Two shafts are joined by squeezing a slit sleeve onto a 14 mm motor shaft. You're designing the piece that squeezes it. It must hold 3.8 N m at up to 3,000 rpm, reversing.

Datum is the step on the sleeve where its diameter drops from 18 to 17 mm; distances run toward the motor. The sleeve's four fingers lie under the 17 mm part. A circlip on the sleeve has its near face at 10.5 mm and keeps your piece from sliding off when loose. The piece may reach back over the 18 mm part by up to 2 mm.

Everything turns inside a 38 mm bore. The only access is an 8 mm hole in its wall, square to the shaft, 4.5 mm from the datum and 13 mm off the axis. A fitter must be able to do all tightening and loosening through it, and replace a worn fastener. It must not be possible to fit the piece the wrong way round. 2,000 a year.

One M4 across a single slit suits the one access hole: its 7 mm head passes through 8 mm, and the screw lies 13 mm off the axis, in line with it. At 4 kN and friction of 0.12, even two plain jaws hold 0.12 x 2 x 4,000 x 0.007 = 6.7 N m.

The collar is C45, turned to 35 x 12 mm with a 17 mm bore, then slit 1.5 mm wide, drilled and tapped. A notch sinks the screw's head so that its corner sweeps a 36 mm circle, inside the 38 mm bore. An M4 x 12 has nearly 8 mm of thread in the far jaw.

One end has a recess of 18.4 mm, 1.5 deep, which slips over the sleeve's 18 mm part. Turned round, the collar stops at the step and covers the circlip's groove, so the fitter notices at once.

The part in FreeCAD (millimetres):

```python
"""Clamp collar. Z runs toward the motor from the recessed end, which lies 1.5 mm behind the datum, the sleeve's step."""

import FreeCAD as App
import Part
from FreeCAD import Vector

CLEAR = {2: 2.4, 3: 3.4, 4: 4.5, 5: 5.5, 6: 6.6}  # ISO 273 medium
COLLAR_D, COLLAR_W, COLLAR_EDGE = 35, 12, 0.3
RECESS_D, RECESS_L = 18.4, 1.5  # lies over the sleeve's root: the wrong way round, the collar covers its circlip's groove
CLAMP_OFFSET = 13
CLAMP_SEAT = 3.5
CLAMP_NOTCH_W = 7.5
SLEEVE_D = 17
SLIT_W = 1.5


def half_section(points):
    """A turned outline from (diameter, z) points."""
    corners = [Vector(d / 2, 0, z) for d, z in points]
    return Part.Face(Part.makePolygon(corners + corners[:1]))


def recess_outline():
    return [(RECESS_D + 2 * COLLAR_EDGE, 0), (RECESS_D, COLLAR_EDGE), (RECESS_D, RECESS_L - COLLAR_EDGE), (SLEEVE_D, RECESS_L + (RECESS_D - SLEEVE_D) / 2 - COLLAR_EDGE)]


collar = half_section([
    *recess_outline(),
    (SLEEVE_D, COLLAR_W - COLLAR_EDGE),
    (SLEEVE_D + 2 * COLLAR_EDGE, COLLAR_W),
    (COLLAR_D - 2 * COLLAR_EDGE, COLLAR_W),
    (COLLAR_D, COLLAR_W - COLLAR_EDGE),
    (COLLAR_D, COLLAR_EDGE),
    (COLLAR_D - 2 * COLLAR_EDGE, 0),
]).revolve(Vector(0, 0, 0), Vector(0, 0, 1), 360)

slit = Part.makeBox(SLIT_W, COLLAR_D, COLLAR_W, Vector(-SLIT_W / 2, -COLLAR_D, 0))
collar = collar.cut(slit)

thread = Part.makeCylinder(4 / 2, COLLAR_D, Vector(-COLLAR_D / 2, -CLAMP_OFFSET, COLLAR_W / 2), Vector(1, 0, 0))
clearance = Part.makeCylinder(CLEAR[4] / 2, COLLAR_D, Vector(0, -CLAMP_OFFSET, COLLAR_W / 2), Vector(1, 0, 0))
collar = collar.cut(thread).cut(clearance)

# The screw head's notch, round at its inner end and open to the outside
low, high = COLLAR_W / 2 - CLAMP_NOTCH_W / 2, COLLAR_W / 2 + CLAMP_NOTCH_W / 2
bottom = Vector(CLAMP_SEAT, -CLAMP_OFFSET, low)
top = Vector(CLAMP_SEAT, -CLAMP_OFFSET, high)
inner_end = Part.Arc(top, Vector(CLAMP_SEAT, -CLAMP_OFFSET + CLAMP_NOTCH_W / 2, COLLAR_W / 2), bottom).toShape()
sides = Part.makePolygon([
    bottom,
    Vector(CLAMP_SEAT, -CLAMP_OFFSET - CLAMP_NOTCH_W, low),
    Vector(CLAMP_SEAT, -CLAMP_OFFSET - CLAMP_NOTCH_W, high),
    top,
])
notch = Part.Face(Part.Wire([inner_end, *sides.Edges])).extrude(Vector(COLLAR_D, 0, 0))
collar = collar.cut(notch)

result = collar.removeSplitter()
Part.show(result)
```
